- A thumb lever that opens the pinch roller of a solder-wire feeder, for threading new wire.
- Datum: the pivot's axis; a runs toward the thumb, h outward from the feeder.
- Pivot: a 6 mm steel shaft with a flat that faces outward. The lever must turn it without slip.
- It works in a slot 12 wide, closed at a = -9, with its floor at h = -13. The feeder's top face is at h = 8, and from a = 8 it rounds down with a radius of 14 to end at a = 22; beyond lies an open step, also at h = -13, to a = 38.
- A 6 mm compression spring pushes outward at a = 15, with 40 N when its end is at h = -6, and 8.8 N more for each mm.
- Opening takes 6 degrees, after which the lever should stop on the step.
- Handled daily with flux on the fingers; 300 a year.

The lever carries 40 N x 15 mm = 0.6 N m, little for any metal, so shape and feel decide. I mill it from 6061 in one outline, 10 mm wide and 40 long, and powder coat it with the hole and the thread plugged. A mould wouldn't pay at 300 a year.

The hole is reamed to 6.03 mm. An M3 thread from the top takes a set screw that bears on the shaft's flat, so the lever comes off for cleaning.

Its underside at h = -6 gives the spring its 40 N. The top stays 1.5 mm below the flat of the feeder's face, comes out of its rounded end at about a = 14, then curves down over the step to a thumb end at a = 28 to 34. Fully open, the spring gives about 54 N, and the thumb needs some 27 N at a = 30.

The end's underside lies at h = -9.5. Six degrees lower its tip by 3.5 mm, and it lands on the step.

The part in FreeCAD (millimetres):

```python
"""Release lever. x runs along the pivot, whose axis is at y = -142, z = 43: a = -142 - y, and h = z - 43."""

import math
import FreeCAD as App
import Part
from FreeCAD import Vector

FEED_X = (6.5, 63)
PIVOT = (-142, 43)
PIVOT_D = 6
LEVER_SLOT = (14, 26)
LEVER_W = 10
END_PLAY = 0.2
PINCH_T = 6
PINCH_X0 = FEED_X[1] + END_PLAY
LEVER_UNDER = 37
X, Z = Vector(1, 0, 0), Vector(0, 0, 1)


def outline(corners, x):
    """A face at x within corners (y, z) or (y, z, radius)."""
    spots, edges, ends = [Vector(x, c[0], c[1]) for c in corners], [], []
    for k, (corner, here) in enumerate(zip(corners, spots)):
        back = (spots[k - 1] - here).normalize()
        on = (spots[(k + 1) % len(spots)] - here).normalize()
        radius, half = (corner[2] if len(corner) > 2 else 0), back.getAngle(on) / 2
        reach = radius / math.tan(half)
        ends.append((here + back * reach, here + on * reach, here + (back + on).normalize() * (radius * (1 / math.sin(half) - 1))))
    for k, (start, end, middle) in enumerate(ends):
        if (end - start).Length > 1e-6:
            edges.append(Part.Arc(start, middle, end).toShape())
        following = ends[(k + 1) % len(ends)][0]
        if (following - end).Length > 1e-6:
            edges.append(Part.LineSegment(end, following).toShape())
    return Part.Face(Part.Wire(edges))


def prism(corners, span):
    """Extrudes an outline of corners (y, z) over span along x."""
    return outline(corners, span[0]).extrude(X * (span[1] - span[0]))


def about(size, middle=0):
    return middle - size / 2, middle + size / 2


def hole(at, way, d, depth):
    """A hole from a spot on a face that looks along way. At a screw's own diameter it is tapped."""
    return Part.makeCylinder(d / 2, depth, at, way * -1)


LEVER_X = about(LEVER_W, LEVER_SLOT[1] - END_PLAY - LEVER_W / 2)
PIVOT_GRUBS = (sum(LEVER_X) / 2, PINCH_X0 + PINCH_T / 2)

y, z = PIVOT
lever = prism([(y + 6, LEVER_UNDER, 5), (y + 6, z + 6.5, 3), (y - 18, z + 6.5, 12), (y - 34, z - 5, 2), (y - 34, z - 9.5), (y - 28, z - 9.5), (y - 22, LEVER_UNDER, 4)], LEVER_X)
lever = lever.cut(hole(Vector(LEVER_X[0], y, z), X * -1, PIVOT_D + 0.03, LEVER_W))
lever = lever.cut(hole(Vector(PIVOT_GRUBS[0], y, z + 6.5), Z, 3, 6.5))

result = lever
Part.show(result)
```
